A sheet-metal box on a robot's elbow holds valves and terminals. Users want to see the valves' lamps without opening it.

- The box's open rim, measured outside: corners at (0, 0), (295, 0), (295, 135), (237, 210) and (0, 210).
- Eight posts with M4 threads stand inside, 2 higher than the rim, at (12, 12), (88, 12), (192, 12), (283, 12), (283, 130.9), (231.1, 198), (88, 198) and (12, 198).
- A soft seal, 3 thick when free, lies on the rim and is pressed by the lid.
- Foam dust must stay out. No coolant; 10 to 35 °C, assembled at 20.
- It must come off with a hexagon key.
- 200 a year.

To show the lamps the lid is clear acrylic, 5 mm thick, laser cut in one pass with its holes. A flat sheet is enough, because the posts do the positioning: they stop the lid 2 mm above the rim, so the seal is pressed by a third and no more, and the sheet isn't bent over it. The screws are turned to only 0.5 N·m, which presses the acrylic under each head with some 20 MPa; the 3 N·m that is usual for M4 would make it over 120 and crack the sheet. They also go in without the threadlocker that the arm's other screws get, because it makes acrylic crack. Instead they have a dry nylon patch on the thread, which keeps them from shaking loose as the arm moves; the 0.5 N·m comes on top of the torque that turns them in against it.

The edge stands 3 mm outside the box all round and covers the seal. Corners have a 4 mm radius.

Acrylic grows more than the steel box. Over the longest distance between screws, 329 mm, a change of 15 K makes 329 × 53e-6 × 15 = 0.26 mm. Holes of 4.5 for M4 screws give 0.5 mm of play, so the screws don't strain the sheet. The hole centres are 15 mm from the edge, which keeps cracks away. A hard knock can still break acrylic; the lid is then changed with eight screws.

CAD program (FreeCAD, mm):

```python
"""Box lid, its face on the posts at z = 0. The rim's corner (0, 0) of the brief lies at (-42, 165) here."""

import math
import FreeCAD as App
import Part
from FreeCAD import Vector

CLEARANCE = {3: 3.4, 4: 4.5, 5: 5.5, 6: 6.6, 8: 9, 10: 11, 12: 13.5, 16: 18.5}


def outline(corners):
    """A flat face through corners (u, v, radius)."""
    points, edges, ends = [Vector(c[0], c[1], 0) for c in corners], [], []
    for k, (corner, p) in enumerate(zip(corners, points)):
        back = (points[k - 1] - p).normalize()
        on = (points[(k + 1) % len(points)] - p).normalize()
        radius, half = corner[2], back.getAngle(on) / 2
        reach = radius / math.tan(half)
        middle = p + (back + on).normalize() * (radius / math.sin(half) - radius)
        ends.append((p + back * reach, middle, p + on * reach))
    for (start, middle, end), following in zip(ends, ends[1:] + ends[:1]):
        edges.append(Part.Arc(start, middle, end).toShape())
        edges.append(Part.makeLine(end, following[0]))
    return Part.Face(Part.Wire(edges))


def inset(corners, by):
    """The outline moved in by a distance."""
    points, moved = [Vector(x, y, 0) for x, y in corners], []
    inward = math.copysign(1, sum(a.cross(b).z for a, b in zip(points, points[1:] + points[:1])))
    for k, p in enumerate(points):
        a = Vector(0, 0, inward).cross((p - points[k - 1]).normalize())
        b = Vector(0, 0, inward).cross((points[(k + 1) % len(points)] - p).normalize())
        q = p + (a + b) * (by / (1 + a.dot(b)))
        moved.append((q.x, q.y))
    return moved


LID_T = 5
BOX_OUTLINE = [(-42, 165), (253, 165), (253, 300), (195, 375), (-42, 375)]
BOX_POSTS = inset(BOX_OUTLINE, 12) + [(x, BOX_OUTLINE[0][1] + 12) for x in (46, 150)] + [(46, BOX_OUTLINE[-1][1] - 12)]  # at the corners, and along the long edges

plate = outline([(*p, 4) for p in inset(BOX_OUTLINE, -3)]).extrude(Vector(0, 0, LID_T))
holes = [Part.makeCylinder(CLEARANCE[4] / 2, LID_T + 2, Vector(x, y, -1)) for x, y in BOX_POSTS]

result = plate.cut(holes)
Part.show(result)
```
